A cutting drum is carried on a 50 mm bright shaft (h9) by a bearing unit at each end. Between the drum's hub and the bearing there is a gap that has to be bridged, so that the drum can't wander sideways.

From the drum's middle: the hub's end face, 78 mm across, is at 622 mm. The bearing's inner ring, 62.5 mm outside, begins at 645 mm. In between, the shaft passes through a fixed plate with a 70 mm hole, which the part must not touch. It turns with the shaft at 290 rpm; allow 1 kN along the axis. Silage dust and some juice get in. 120 a year.

The part is a ring 23 mm long, and its faces matter more than anything else: if they aren't parallel, they tilt the bearing's inner ring. I turn and bore it from S235 and face it to length in a second chucking.

The outside is 62 mm. That bears on nearly the whole inner ring but stays inside its 62.5 mm, so it can't rub on the seal, and it clears the fixed plate's hole by 4 mm all round. The bore is 50.2 mm, loose enough to slide along bright bar by hand. Both ends of the bore have 1 mm chamfers, which help it on to the shaft. About 880 mm² of face remain, so 1 kN presses with little more than 1 MPa and mild steel is ample. Zinc plating keeps it from rusting to the shaft.

The model, in CadQuery:

```python
"""Drum spacer. z = 0 is its face on the hub, 622 mm from the drum's middle; z rises toward the bearing."""

import cadquery as cq

LEAD_IN = 1
CHAMBER, PLATE = 625, 5  # from the drum's middle to the fixed plate, and that plate's thickness
SIDE = CHAMBER + PLATE
DRUM_SHAFT = 50
DISC_X = 560
HUB_LENGTH = 62
BEARING_PAD_T = 12
SPACER_D = 62
UNIT_50_MIDDLE, UNIT_50_SHORT = 22, 19

SPACER_LENGTH = SIDE + BEARING_PAD_T + UNIT_50_MIDDLE - UNIT_50_SHORT - DISC_X - HUB_LENGTH

# A bore with a lead-in at each end
spacer = (
    cq.Workplane("XY")
    .circle(SPACER_D / 2)
    .circle((DRUM_SHAFT + 0.2) / 2)
    .extrude(SPACER_LENGTH)
    .edges(cq.selectors.RadiusNthSelector(0))
    .chamfer(LEAD_IN)
)

result = spacer
```
